- Upper half of a palm-sized indoor flying toy; closes its body and guards three rotors. 200,000 a year.
- Datum: hub axis at the seam, z outward.
- Rotors: 28.7 mm out at 90°, 210°, 330°; 26.2 mm across, top at z 8.6. Keep 1 mm clear; admit no 10 mm rod.
- Lower half: body meets at z 0. Its 33.9 mm cage rims face up at z −6, with 1.5 mm holes 15.1 mm from the rotor axis, ±45° from outward, and pockets 1.1 × 1.4 × 1.3 deep, narrowing by 9° a side, at 16 mm, ±15°, ±75°, ±105°. Six 1.5 mm body holes: 14.8 mm out at 30°, 150°, 270°, 6.6 mm either side.
- Bearing 7 × 2 mm, z 7.2 to 9.2. A 3 mm stem behind it ends in a 4.5 mm flange at z 5.9, to be caught.
- Battery top, with its pad: z 4.3; leave 0.5 mm.
- Four columns of the lower half, with 0.9 mm tips, pass the battery and end at z 5.05, to take a pinch: at (6.0, 10.8), (12.3, −0.2), (−3.9, 8.7) and (2.2, −9.7).
- Board back: z −2.7; stop it lifting at (−1.2, −13.3) and (−10.9, 7.7).
- Hub loads: 50 N inward, 67 N outward. Drop 1.5 m.

The shell is one ABS injection moulding, because body, grilles and posts can all be drawn along z.

- **Guard:** eight spokes and a ring cover each rotor. Six thin posts and two thick ones hang from each rim, with 0.6° of draft. The thick posts have a flat 14.1 mm from the rotor axis, 1 mm clear of the blades.
- **Joint:** the thin posts end in tapered tongues for the pockets. The thick posts carry 1.54 mm pegs, a light press in the 1.5 mm holes. The six body pegs are 1.35 mm and slide in, so they don't fight the others for position. Once the toy is tested, all twelve pegs are glued with cyanoacrylate, run into the open outer ends of their holes: the glue holds the halves together and keeps the battery out of reach.
- **Hub:** a 6.92 mm bore grips the bearing, and four slots let the boss give. Under the bearing a 0.85 mm web with a 3.4 mm hole passes the stem and stops the flange: 67 N / (π × 4.5 × 0.85) = 5.6 MPa of shear.
- **Floor:** 0.85 mm, and 0.3 mm thicker under the boss, which still leaves the battery 0.55 mm. In a pinch the floor gives 0.1 mm at the lower half's four columns and then bears on them, to carry the load past the battery. Under the boss, inside the columns, it sinks further, and no sum here shows how far: press the hub of the first mouldings with 50 N. If the floor touches the battery's pad or stays bent, it needs ribs on its outer face, from the boss out to the columns.
- **Board:** two pins end 0.1 mm above it.

The part in CadQuery (millimetres):

```python
"""Top shell."""

import cadquery as cq
from math import atan2, cos, degrees, radians, sin, sqrt, tan

ARM = 28.7  # hub to rotor
ARMS = (90, 210, 330)
FLANKS = (30, 150, 270)
SWITCH_FLANK, PORT_FLANK, BUTTON_FLANK = FLANKS  # as seen from below
WALL = 0.85
DRAFT = 1
DEEP_DRAFT = 0.6  # walls and posts
FACE = 6  # seam to the outer face
FLOOR = FACE - WALL
FLANK = 16.35
BLEND_R = 3
ROOM_FLANK, ROOM_R, BLEND_WALL = 15.4, 0.5, 0.9
CORNER_AT = 14.8
CORNER_SPAN = 13.2
TOP_CORNER_D = 2
NOTCH_W, NOTCH_H = 6, 0.8
SWELL, SWELL_FROM, SWELL_TO = 0.3, 4.8, 8  # each floor thickens inward under its bearing boss
CORNER_PEG_D = 1.35
CORNER_PEG_L = 2.4
PEG_D = 1.54
PEG_L = 2.4
LEAD_IN = 0.3
CAGE_R, RIM_TOP = 16.95, 9
RIM_IN, RIM_BELT, RIM_KNEE = 16.2, (16, 7), (15.6, 8.6)  # its inner face: the radius at the foot, then radius and height
RIM_LIP = (15.62, 16.2)  # inner and outer radius at the top
CROWN = 11.25
CROWN_FLAT, CROWN_SLOPE, SHOULDER_AT, SHOULDER_R = 4.4, 4, 11.6, 7.5
GRILLE_REACH, GRILLE_FOOT = 16.1, 7.3
GRILLE_DEEP = 1  # over the shoulder; the inner face is flat, so the spokes deepen to 1.5 at the centre
SPOKES, RING_R, STAR_D, NODE_D = 8, 11.8, 3.6, 1.6
SPOKE_W, RING_W = 0.85, 0.9  # at the foot of the dome; 0.6 wouldn't fill
POST_ANGLES = (-105, -75, -15, 15, 75, 105)
POST_AT, POST_W, POST_T, POST_BLEND_R = 16, 1.6, 1.3, 0.8
TONGUE_L = 1.2
TONGUE_TAPER = 9
PILLAR_ANGLES = (-45, 45)
PILLAR_AT = 15.1
PILLAR_D = 2.35
PILLAR_FLAT_AT = 14.1  # a flat toward the blades
BOSS_D, BOSS_TOP, BOSS_BORE, BOSS_SHOULDER_D = 8.6, 9.6, 6.92, 6.1
BOSS_SLOTS, BOSS_SLOT_W = 4, 1
BEARING_SEAT = 7.2
WEB_RELIEF = 0.2
WEB_T = 0.85
WEB_HOLE_D = 3.4
RECESS_D = 5
WEB_FOOT = BEARING_SEAT - WEB_RELIEF - WEB_T
BOARD_BACK = 2.7
HOLDER_AT, HOLDER_SIDE, HOLDER_D = 13.3, 1.2, 1.4


def polar(r, angle):
    return r * cos(radians(angle)), r * sin(radians(angle))


def turned(angle, out, side=0):
    """The point `out` along the direction `angle`, and `side` to the left of it."""
    (x, y), (u, v) = polar(out, angle), polar(side, angle + 90)
    return x + u, y + v


def level(z):
    return cq.Workplane("XY", origin=(0, 0, z))


def hanging(z):
    """A workplane that faces down; its y is reversed."""
    return cq.Workplane(cq.Plane((0, 0, z), (1, 0, 0), (0, 0, -1)))


def spun(points):
    """A profile of radii and heights, revolved about the z axis."""
    return cq.Workplane("XZ").polyline(points).close().revolve(360, (0, 0), (0, 1))


def around(part, angles):
    """Copies of a part, turned about the z axis."""
    copies = [part.val().moved(cq.Location((0, 0, 0), (0, 0, 1), a)) for a in angles]
    return cq.Workplane(obj=cq.Compound.makeCompound(copies))


CORNERS = [turned(a, CORNER_AT, s * CORNER_SPAN / 2) for a in FLANKS for s in (-1, 1)]
SHOULDER_Z = CROWN - (SHOULDER_AT - CROWN_FLAT) * tan(radians(CROWN_SLOPE))
SHOULDER_CENTRE = (SHOULDER_AT - SHOULDER_R * sin(radians(CROWN_SLOPE)), SHOULDER_Z - SHOULDER_R * cos(radians(CROWN_SLOPE)))
POST_THINS = 2 * (RIM_TOP + FACE) * tan(radians(DEEP_DRAFT))  # from its root to its foot


def vault_height(r, drop):
    """Height at radius r of a face that lies `drop` inside the grille's shoulder, and is flat in the middle."""
    return SHOULDER_CENTRE[1] + sqrt((SHOULDER_R - drop) ** 2 - max(r - SHOULDER_CENTRE[0], 0) ** 2)


def under(straight, drop, reach, foot):
    """All that lies under these points and the shoulder's arc from the last of them."""
    middle, end = [(r, vault_height(r, drop)) for r in ((straight[-1][0] + reach) / 2, reach)]
    return (
        cq.Workplane("XZ")
        .polyline([end, (reach, foot), (0, foot), *straight])
        .threePointArc(middle, end)
        .close()
        .revolve(360, (0, 0), (0, 1))
    )


def dome():
    return under([(0, CROWN), (CROWN_FLAT, CROWN), (SHOULDER_AT, SHOULDER_Z)], 0, GRILLE_REACH, 0)


def vault(drop, reach=GRILLE_REACH, foot=0):
    return under([(r, vault_height(r, drop)) for r in (0, SHOULDER_CENTRE[0])], drop, reach, foot)


def rim():
    belt = (CAGE_R - (RIM_BELT[1] - FACE) * tan(radians(2 * DRAFT)), RIM_BELT[1])
    outside = (
        cq.Workplane("XZ")
        .moveTo(0, FACE)
        .lineTo(CAGE_R, FACE)
        .lineTo(*belt)
        .tangentArcPoint((RIM_LIP[1], RIM_TOP), relative=False)
        .lineTo(0, RIM_TOP)
        .close()
        .revolve(360, (0, 0), (0, 1))
    )
    inside = (
        cq.Workplane("XZ")
        .moveTo(0, FACE)
        .lineTo(RIM_IN, FACE)
        .lineTo(*RIM_BELT)
        .tangentArcPoint(RIM_KNEE, relative=False)
        .lineTo(RIM_LIP[0], RIM_TOP)
        .lineTo(0, RIM_TOP)
        .close()
        .revolve(360, (0, 0), (0, 1))
    )
    return outside.cut(inside)


def grille():
    """Eight spokes and a ring on the dome, with a round node where they cross."""
    rise = CROWN - GRILLE_FOOT + 0.5
    star = (
        cq.Sketch()
        .circle(STAR_D / 2)
        .parray(CAGE_R / 2, 180 / SPOKES, 360, SPOKES)
        .rect(CAGE_R, SPOKE_W)
        .reset()
        .parray(RING_R, 180 / SPOKES, 360, SPOKES)
        .circle(NODE_D / 2)
        .reset()
        .clean()
    )
    foot, top = RING_W / 2, RING_W / 2 - rise * tan(radians(DEEP_DRAFT))
    ring = spun([
        (RING_R - foot, GRILLE_FOOT), (RING_R + foot, GRILLE_FOOT),
        (RING_R + top, GRILLE_FOOT + rise), (RING_R - top, GRILLE_FOOT + rise),
    ])
    return (
        level(GRILLE_FOOT)
        .placeSketch(star)
        .extrude(rise, taper=DEEP_DRAFT)
        .union(ring)
        .intersect(dome())
        .cut(vault(GRILLE_DEEP, GRILLE_REACH + 0.2))
    )


def post_blend():
    """The round corners between a post and the rim."""
    half = POST_W / 2 - (RIM_TOP - FACE + 2 * POST_BLEND_R) * tan(radians(DEEP_DRAFT))
    side = half + POST_BLEND_R
    length = POST_AT + POST_T / 2 - RIM_IN - 0.1
    origin = (RIM_IN + 0.05, 0, FACE + 0.05 - POST_BLEND_R)
    rounds = cq.Workplane("YZ", origin=origin).pushPoints([(-side, 0), (side, 0)]).circle(POST_BLEND_R).extrude(length)
    return (
        cq.Workplane("YZ", origin=origin)
        .center(0, (POST_BLEND_R + 0.1) / 2)
        .rect(2 * side, POST_BLEND_R + 0.1)
        .extrude(length)
        .cut(rounds)
    )


def top_cage():
    """Rim, grille and hanging posts; +x points away from the hub."""
    drop = RIM_TOP + FACE
    ceiling = vault(GRILLE_DEEP / 2, CAGE_R - 0.2, -FACE)
    tongue = (
        hanging(-FACE)
        .center(POST_AT, 0)
        .rect(POST_T - POST_THINS, POST_W - POST_THINS)
        .extrude(TONGUE_L, taper=TONGUE_TAPER)
    )
    post = (
        hanging(RIM_TOP)
        .center(POST_AT, 0)
        .rect(POST_T, POST_W)
        .extrude(drop, taper=DEEP_DRAFT)
        .intersect(ceiling)
        .union(tongue)
        .union(post_blend())
    )
    behind_flat = (
        hanging(RIM_TOP)
        .center(PILLAR_FLAT_AT + PILLAR_D, 0)
        .rect(2 * PILLAR_D, 2 * PILLAR_D)
        .extrude(drop, taper=DEEP_DRAFT)
    )
    pillar = (
        hanging(RIM_TOP)
        .center(PILLAR_AT, 0)
        .circle(PILLAR_D / 2)
        .extrude(drop, taper=DEEP_DRAFT)
        .intersect(behind_flat)
        .intersect(ceiling)
        .union(peg(PEG_D, PEG_L).translate((PILLAR_AT, 0, -FACE)))
    )
    return (
        rim()
        .union(around(post, POST_ANGLES))
        .union(around(pillar, PILLAR_ANGLES))
        .union(grille())
    )


def peg(d, length):
    return hanging(0).circle(d / 2).extrude(length).edges("<Z").chamfer(LEAD_IN)


ROTOR_OUT, ROTOR_SIDE = polar(ARM, 60)  # a rotor, and the centre of the blend toward its cage, seen along a flank
BLEND_OUT = FLANK + BLEND_R
BLEND_SIDE = ROTOR_SIDE - sqrt((CAGE_R + BLEND_R) ** 2 - (BLEND_OUT - ROTOR_OUT) ** 2)


def body_outline(z, inset):
    """Three flanks, each blended into two cages, and the inside of each cage between them; all `inset` by the draft."""
    toward = degrees(atan2(BLEND_SIDE - ROTOR_SIDE, BLEND_OUT - ROTOR_OUT))
    blend_r, rim_r = BLEND_R + inset, RIM_IN + inset
    reaches = (CAGE_R + BLEND_R - sqrt(blend_r**2 - inset**2), sqrt(rim_r**2 - inset**2))
    tip_out, tip_in = [(ROTOR_OUT + x, ROTOR_SIDE + y) for x, y in (turned(toward, r, -inset) for r in reaches)]
    x, y = polar(blend_r, 180 + toward / 2)
    bend = (BLEND_OUT + x, BLEND_SIDE + y)
    outline = level(z).moveTo(*turned(FLANKS[-1], *tip_in))
    for a in FLANKS:
        outline = (
            outline
            .threePointArc(polar(ARM - rim_r, a - 60), turned(a, tip_in[0], -tip_in[1]))
            .lineTo(*turned(a, tip_out[0], -tip_out[1]))
            .threePointArc(turned(a, bend[0], -bend[1]), turned(a, FLANK - inset, -BLEND_SIDE))
            .lineTo(*turned(a, FLANK - inset, BLEND_SIDE))
            .threePointArc(turned(a, *bend), turned(a, *tip_out))
            .lineTo(*turned(a, *tip_in))
        )
    return outline.close().val()


def room_outline(z, inset, corner_d):
    """The inside of the body: an even wall with round corners along each flank, and open toward each rotor."""
    fillet_r, corner_r, blend_r = ROOM_R - inset, corner_d / 2 + inset, BLEND_R + BLEND_WALL + inset
    corner = cq.Vector(CORNER_AT, CORNER_SPAN / 2)
    blend = cq.Vector(BLEND_OUT, BLEND_SIDE)
    rotor = cq.Vector(ROTOR_OUT, ROTOR_SIDE)

    # centres of the fillets on either side of a corner
    reach = corner_d / 2 + ROOM_R
    out = ROOM_FLANK - ROOM_R
    first = cq.Vector(out, corner.y - sqrt(reach**2 - (out - corner.x) ** 2))
    gap = blend - corner
    along = (gap.Length**2 + reach**2 - (BLEND_R + BLEND_WALL + ROOM_R) ** 2) / (2 * gap.Length)
    second = corner + gap.normalized() * along + cq.Vector(-gap.y, gap.x).normalized() * sqrt(reach**2 - along**2)

    def rim_point(centre, r, target):
        return centre + (target - centre).normalized() * r

    # half a flank, from its middle toward a rotor: the ends of the arcs, and a point on each
    half = [
        first + cq.Vector(fillet_r, 0),
        first + cq.Vector(*polar(fillet_r, 45)),
        rim_point(corner, corner_r, first),
        corner - cq.Vector(corner_r, 0),
        rim_point(corner, corner_r, second),
        second - cq.Vector(0, fillet_r),
        rim_point(blend, blend_r, second),
        blend + cq.Vector(*polar(blend_r, 135)),
        rim_point(blend, blend_r, rotor),
    ]
    outline = level(z).moveTo(*turned(FLANKS[-1], half[-1].x, half[-1].y))
    for a in FLANKS:
        for s, points in ((-1, half[::-1]), (1, half)):
            start, *arcs = [turned(a, p.x, s * p.y) for p in points]
            outline = outline.lineTo(*start)
            for via, end in zip(arcs[::2], arcs[1::2]):
                outline = outline.threePointArc(via, end)
    return outline.close().val()


def hub_recess():
    """The room behind the web, in which the stem's flange runs, and the hole for the stem."""
    top = BEARING_SEAT - WEB_RELIEF
    return spun([
        (0, FLOOR - SWELL), (RECESS_D / 2 + 0.05, FLOOR - SWELL), (RECESS_D / 2, WEB_FOOT),
        (WEB_HOLE_D / 2 + 0.03, WEB_FOOT), (WEB_HOLE_D / 2, top), (0, top),
    ])


def body(corner_d):
    """The middle of either shell: a tray with a slotted bearing boss on its outer face."""
    slope = tan(radians(DEEP_DRAFT))
    room = cq.Solid.makeLoft([room_outline(0, 0, corner_d), room_outline(FLOOR, FLOOR * slope, corner_d)], True)
    tray = cq.Solid.makeLoft([body_outline(0, FACE * slope), body_outline(FACE, 0)], True)
    boss = level(FACE).circle(BOSS_D / 2).extrude(BOSS_TOP - FACE, taper=DRAFT)
    swell = spun([(0, FLOOR), (0, FLOOR - SWELL), (SWELL_FROM, FLOOR - SWELL), (SWELL_TO, FLOOR)])
    bore = spun([
        (0, BEARING_SEAT - WEB_RELIEF), (BOSS_SHOULDER_D / 2 - WEB_RELIEF, BEARING_SEAT - WEB_RELIEF), (BOSS_SHOULDER_D / 2, BEARING_SEAT),
        (BOSS_BORE / 2, BEARING_SEAT), (BOSS_BORE / 2, BOSS_TOP - LEAD_IN), (BOSS_BORE / 2 + LEAD_IN, BOSS_TOP), (0, BOSS_TOP),
    ])
    slots = (
        hanging(BOSS_TOP)
        .polarArray(BOSS_BORE / 2 - 0.15 + WALL, 0, 360, BOSS_SLOTS)
        .rect(2 * WALL, BOSS_SLOT_W + 0.1)
        .extrude(BOSS_TOP - FACE, taper=DRAFT)
    )
    return (
        cq.Workplane(obj=tray)
        .cut(cq.Workplane(obj=room))
        .union(boss)
        .union(swell)
        .cut(bore)
        .cut(hub_recess())
        .cut(slots)
    )


def make_top_shell():
    cages = around(top_cage().translate((ARM, 0, 0)), ARMS)
    corner_peg = peg(CORNER_PEG_D, CORNER_PEG_L).val()
    pegs = cq.Workplane("XY").pushPoints(CORNERS).eachpoint(lambda loc: corner_peg.moved(loc))
    # an air slot along the seam of each flank
    notches = (
        cq.Workplane("XY")
        .polarArray(FLANK, FLANKS[0], 360, 3)
        .rect(3 * WALL, NOTCH_W)
        .extrude(NOTCH_H, taper=3 * DRAFT)
    )
    # holders that back the board behind the buttons and the slider
    holders = (
        hanging(FLOOR)
        .pushPoints([turned(180 + a, HOLDER_AT, HOLDER_SIDE) for a in (BUTTON_FLANK, SWITCH_FLANK)])
        .circle(HOLDER_D / 2)
        .extrude(FLOOR + BOARD_BACK - 0.1, taper=DEEP_DRAFT)
    )
    return body(TOP_CORNER_D).union(cages).union(pegs).cut(notches).union(holders)


result = make_top_shell()
```
